Needed: 800,000 a year of a wheel that turns a small drone's upright rotor shaft at a quarter of its motor's speed, up to 9,000 rpm. Heights are from the pinion's level axis, which crosses the shaft's; the nylon pinion has nine teeth of module 0.3, 20 degrees, shifted by 0.4, with a tip radius of 1.74 mm, and its teeth lie 4.1 to 6.5 mm from the shaft's axis. The wheel sits on a 1.53 mm knurl from z -2.3 to 3, above a 2.4 mm collar, and below a bronze bush whose 4 mm flange faces it at z 3.7. It passes 3.6 mN m at most and hands about 0.35 N of lift to that bush, in a housing of 6.8 mm inner radius with only a dab of grease.

A quarter of the speed from nine teeth means 36. They look down on the pinion from a disc 12.8 mm across and 1 mm thick. The tooth force is small, 3.6 mN m over 5.55 mm or 0.65 N, so moulded acetal carries it, and it runs well against nylon and bronze.

The right shape of a crown tooth changes with radius. I loft each one between the racks that roll with the pinion at 5.2 and 5.9 mm, and keep it that short. Both ends lie within the pinion's length, so the motor may float a little.

The hub runs down to the shaft's collar, which pushes the lift into it. Its top ends at z 3.58, so it leaves 0.12 mm of end play and is itself the thrust face. The bore is 1.49 mm, a press of 0.04 mm on the knurl. Five 1.6 mm holes lighten the disc.

CAD program (CadQuery, mm):

```python
"""Crown wheel."""

import math
import cadquery as cq

WALL = 1.0
POST_DRAFT = 0.8
MODULE, PINION_TEETH, WHEEL_TEETH, PRESSURE_ANGLE, PINION_SHIFT = 0.3, 9, 36, 20, 0.4
CROWN_THINNED = 0.07
CROWN_RADII, CROWN_TIP, CROWN_ROOT = (5.2, 5.9), 1.13, 1.9  # at rest; in flight the wheel rises by its end play
BUSH_T = 0.5
BUSH_LOW, BUSH_HIGH = -3.5, 4.2  # where the flanges seat
END_PLAY = 0.12  # the shaft's collar rests on the lower bush, and the wheel lifts against the upper
WHEEL_R, WHEEL_HUB_D, WHEEL_TOP = 6.4, 3.6, BUSH_HIGH - BUSH_T - END_PLAY
SHAFT_COLLAR = (BUSH_LOW + BUSH_T, BUSH_LOW + BUSH_T + 0.7)
WHEEL_BORE = 1.49


def slope(angle):
    return math.tan(math.radians(angle))


BASE_R = MODULE * PINION_TEETH / 2 * math.cos(math.radians(PRESSURE_ANGLE))


def half_tooth(r):
    """Half the angle that a tooth of the pinion takes up at radius r, in radians."""
    involute = lambda a: math.tan(a) - a
    at_pitch = (math.pi / 2 + 2 * PINION_SHIFT * slope(PRESSURE_ANGLE)) / PINION_TEETH
    return at_pitch + involute(math.radians(PRESSURE_ANGLE)) - involute(math.acos(min(BASE_R / r, 1)))


def crown_section(r):
    """At radius r a crown tooth is that of the rack which rolls with the pinion there."""
    rolls = r * PINION_TEETH / WHEEL_TEETH
    lean = math.tan(math.acos(BASE_R / rolls))
    half = lambda z: rolls * (math.pi / PINION_TEETH - half_tooth(rolls)) - CROWN_THINNED / 2 + (z - rolls) * lean
    points = [(-half(CROWN_TIP), CROWN_TIP), (half(CROWN_TIP), CROWN_TIP), (half(CROWN_ROOT), CROWN_ROOT), (-half(CROWN_ROOT), CROWN_ROOT)]
    return cq.Wire.makePolygon([cq.Vector(r, y, z) for y, z in points], close=True)


# thirty-six teeth that look down on the pinion
tooth = cq.Solid.makeLoft([crown_section(r) for r in CROWN_RADII], True)
teeth = (
    cq.Workplane("XY")
    .polarArray(0, 180 / WHEEL_TEETH, 360, WHEEL_TEETH)
    .eachpoint(lambda loc: tooth.moved(loc))
)

# the disc with its drafted hubs, and the bore with its chamfered mouth
hub_bottom, disc_top = SHAFT_COLLAR[1], CROWN_ROOT + WALL
hub_r, upper_r, bore_r = WHEEL_HUB_D / 2, WHEEL_HUB_D / 2 - 0.2, WHEEL_BORE / 2
wheel = (
    cq.Workplane("XZ")
    .polyline([
        (bore_r + 0.25, hub_bottom),
        (hub_r - (CROWN_ROOT - hub_bottom) * slope(POST_DRAFT), hub_bottom),
        (hub_r, CROWN_ROOT),
        (WHEEL_R, CROWN_ROOT),
        (WHEEL_R, disc_top),
        (upper_r, disc_top),
        (upper_r - (WHEEL_TOP - disc_top) * slope(POST_DRAFT), WHEEL_TOP),
        (bore_r, WHEEL_TOP),
        (bore_r, hub_bottom + 0.25),
    ])
    .close()
    .revolve(360, (0, 0), (0, 1))
)
holes = (
    cq.Workplane("XY", origin=(0, 0, CROWN_ROOT))
    .polarArray(3.5, 0, 360, 5)
    .circle(0.8)
    .extrude(WALL)
)

result = wheel.union(teeth).cut(holes)
```
